- Bears one end of a lift's cross shaft on the outside of a robot's frame wall.
- Datum: the shaft's axis and the wall's outer face.
- Wall: 5 mm steel. A slot 33 wide, open at the top, lets the shaft drop in. The wall's top edge is 22.5 above the axis.
- Shaft: 20 mm journal, turning back and forth through 84 degrees.
- Bush: bought, 20 × 23, 10 long, with a 1.5 mm flange that faces the shaft's shoulder.
- Sheet-metal housing: 27.5 above the axis and 20 out from the wall.
- Load: up to 3 kN down and 3 kN level at once, 4.2 kN together. The shaft's place must not creep.
- 4,000 a year, indoors.

The slot leaves the shaft unsupported, so this plate bridges it and passes 4.2 kN into the wall. It is laser-cut from 10 mm S235, as thick as the bush is long, then reamed to 23 for it. The bush sees 4,200/(20 × 10) = 21 MPa, which suits a slow, lined bush.

Screws in clearance holes could slip under a load that changes direction. So two 6 mm spring pins, 28 mm each side of the axis, take the shear, about 2.1 kN each. Four M5 screws at 56 × 32 only clamp.

The plate is 76 × 50. Its width carries pins and screws well outside the 33 mm slot. Its top is 25 above the axis, 2.5 under the housing, and the upper screws still sit 6.5 below the wall's edge. Zinc plating leaves the bores masked.

CAD program (CadQuery, mm):

```python
"""Shaft plate."""

import cadquery as cq

SIDES = (1, -1)
CLEAR = {3: 3.4, 4: 4.5, 5: 5.5, 6: 6.6, 8: 9}  # clearance holes of metric screws
BUSH_D = 23
SHAFT_PLATE, SHAFT_PLATE_HOLES, SPRING_PIN = (76, 50, 10), (56, 32), 6
SHAFT_PLATE_PINS = [(s * SHAFT_PLATE_HOLES[0] / 2, 0) for s in SIDES]

length, height, thickness = SHAFT_PLATE
plate = (
    cq.Workplane("XY")
    .box(length, height, thickness, centered=(True, True, False))
    .edges("|Z")
    .fillet(8)
)
plate = (
    plate.cut(cq.Workplane("XY").circle(BUSH_D / 2).extrude(thickness))
    .cut(
        cq.Workplane("XY")
        .rarray(*SHAFT_PLATE_HOLES, 2, 2)
        .circle(CLEAR[5] / 2)
        .extrude(thickness)
    )
    .cut(
        cq.Workplane("XY")
        .pushPoints(SHAFT_PLATE_PINS)
        .circle(SPRING_PIN / 2)
        .extrude(thickness)
    )
)

result = plate
```
